A rinse tank for wafers overflows evenly on all sides and hangs inside a jacket. Two of these walls close the tank's front and rear and carry it.

Datum: the tank's middle, z = 0 on its floor.
- Side walls butt against it, inner faces at x = ±102, 10 mm thick.
- The jacket's sides have their inner faces at x = ±132 and reach down to z = 103.
- Wafer tops stand at z = 179 and need at least 10 mm of water over them.
- Spray pipes cross above at x = ±120; their undersides are at z = 215.
- The full tank weighs about 180 N, shared by both walls.
- Rinse water with traces of acid.
- 80 a year.

This wall does two jobs, so it is wider than the tank. At 264 mm it runs past the side walls to the jacket, where each end is welded over 100 mm. Four such seams carry 180 N, or 45 N each, and no separate brackets are needed.

The top edge lies at z = 203, 12 mm below the spray pipes. Over the tank's 204 mm it is cut into five scallops, 10 mm deep. Water leaves through their valleys at z = 193, which covers the wafers by 14 mm. A straight edge would spill on one side only if the bench stood slightly out of level; deep valleys keep all sides flowing.

It is natural PP, 10 mm thick, welded to its neighbours. The scallops are arcs of about 13 mm radius, which a 10 mm router cutter follows in the same pass as the outline.

CAD program (FreeCAD, mm):

```python
"""Rinser end."""

import math

import FreeCAD as App
import Part
from FreeCAD import Vector

WALL = 10
TANK_X = 102
SCALLOPS, SCALLOP_DEEP = 5, 10
RINSE_Y = 107
RINSE_Z = (657, 860)
JACKET = (132, 135)
RINSER_END = ((-JACKET[0], JACKET[0]), (RINSE_Y, RINSE_Y + WALL), RINSE_Z)


def size(ends):
    return ends[1] - ends[0]


def about(half, middle=0):
    return (middle - half, middle + half)


def across(room):
    """The axis along which a board is thin."""
    return min((2, 1, 0), key=lambda k: size(room[k]))


def extent(room):
    return [ends for k, ends in enumerate(room) if k != across(room)]


def thick(room):
    return size(room[across(room)])


def datum(room):
    """The move that takes the bench's sizes and leaves the board lying flat, its corner at the origin."""
    u, v = extent(room)
    return Vector(-u[0], -v[0], 0)


def scallops(ends, top):
    """What the router leaves of a weir's edge: crests at both ends, valleys between."""
    step, half = size(ends) / SCALLOPS / 4, SCALLOP_DEEP / 2
    r = (step**2 + half**2) / (2 * half)
    points = [Vector(ends[0] + k * step, top - half * (0, 1, 2, 1)[k % 4], 0) for k in range(4 * SCALLOPS + 1)]
    # the end crests are half arcs, level where they meet the straight edge
    turn = math.asin(step / r) / 2
    run, drop = r * math.sin(turn), r * (1 - math.cos(turn))
    arcs = [Part.Arc(points[0], Vector(ends[0] + run, top - drop, 0), points[1])]
    for k in range(1, len(points) - 2, 2):
        arcs.append(Part.Arc(*points[k : k + 3]))
    arcs.append(Part.Arc(points[-2], Vector(ends[1] - run, top - drop, 0), points[-1]))
    return [arc.toShape() for arc in arcs]


room = RINSER_END
ends = about(TANK_X)
u, v = extent(room)
top = v[1]

sides = Part.makePolygon([
    Vector(ends[1], top, 0),
    Vector(u[1], top, 0),
    Vector(u[1], v[0], 0),
    Vector(u[0], v[0], 0),
    Vector(u[0], top, 0),
    Vector(ends[0], top, 0),
])
profile = Part.Face(Part.Wire(scallops(ends, top) + sides.Edges))

result = profile.translated(datum(room)).extrude(Vector(0, 0, thick(room)))
Part.show(result)
```
